Design the floor of a robot's torso frame, which stands on a column and carries two upright side plates that hold the arms. From the column's axis, the column's top offers M6 threads at ±32 mm sideways and ±38 mm fore and aft, in a ring 147 mm across with a 50 mm cable hole. The side plates are 10 mm thick with outer faces at ±60 mm; their M5 threads open downward at ±55 and ±44 mm. A front plate lies against the floor's front edge, 58 mm ahead of the axis, with M4 screws at −36, 0 and 36 mm. An 88 x 60 mm circuit board stands above on M3 standoffs at 80 x 52 mm. The arms tilt the frame with up to 226 N·m. Yearly need: 50.

Everything here meets one flat plate, so it is laser-cut from 6061 and left bare, with the small holes and threads made in a jig.

Thickness follows from the front edge. An M4 thread in an 8 mm edge leaves 2 mm of metal on each side. The plate measures 124 x 116 mm, so it passes the side plates' outer faces by 2 mm.

The M5 screws for the side plates come from below. They lie 70.4 mm from the axis, over the column's ring of 73.5 mm radius, so their heads must be countersunk or the plate would not sit flat. The four 6.6 mm holes for the M6 screws are 38 mm fore and aft of the middle, and their heads clear the board's edge by 3 mm; a key reaches them with the board in place. A 50 mm hole continues the column's cable way.

CAD program (CadQuery, mm):

```python
"""Frame foot."""

import math
import cadquery as cq

TOP_PLATE_HOLES = (64, 76)
FRAME_HALF = 60
FRAME_DEPTH = 116
FRAME_T = 10
FRAME_PLATE_T = 8
FRAME_SCREW_Y = 44
FRONT_SCREW_XS = (-36, 0, 36)
POWER_HOLES = (80, 52)

PITCH = {2: 0.4, 2.5: 0.45, 3: 0.5, 4: 0.7, 5: 0.8, 6: 1, 8: 1.25, 10: 1.5, 12: 1.75, 16: 2}
CLEAR = {2: 2.4, 2.5: 2.9, 3: 3.4, 4: 4.5, 5: 5.5, 6: 6.6, 8: 9, 10: 11}
DRILL_POINT = math.tan(math.radians(20))

CHEEK_SCREWS = (2 * FRAME_HALF - FRAME_T, 2 * FRAME_SCREW_Y)


def frame_plate():
    return (
        cq.Workplane("XY")
        .box(2 * (FRAME_HALF + 2), FRAME_DEPTH, FRAME_PLATE_T, centered=(True, True, False))
        .edges("|Z")
        .fillet(4)
    )


def front_threads(body):
    """In the plate's front edge."""
    d, depth = 4, 7.5
    pilot, more = d - PITCH[d], 2 * PITCH[d]
    tip = depth + more + pilot / 2 * DRILL_POINT
    for x in FRONT_SCREW_XS:
        thread = (
            cq.Workplane("XY", origin=(x, -FRAME_DEPTH / 2, FRAME_PLATE_T / 2))
            .polyline([
                (0, 0),
                (d / 2, 0),
                (d / 2, depth),
                (pilot / 2, depth),
                (pilot / 2, depth + more),
                (0, tip),
            ])
            .close()
            .revolve(360, (0, 0, 0), (0, 1, 0))
        )
        body = body.cut(thread)
    return body


plate = (
    frame_plate()
    .faces(">Z").workplane(origin=(0, 0, 0))
    .hole(50)
    .faces(">Z").workplane(origin=(0, 0, 0))
    .rarray(*TOP_PLATE_HOLES, 2, 2)
    .hole(CLEAR[6])
    .faces("<Z").workplane(origin=(0, 0, 0))
    .rarray(*CHEEK_SCREWS, 2, 2)
    .cskHole(CLEAR[5], 11.2, 90)
    .faces(">Z").workplane(origin=(0, 0, 0))
    .rarray(*POWER_HOLES, 2, 2)
    .hole(3)
)

result = front_threads(plate)
```
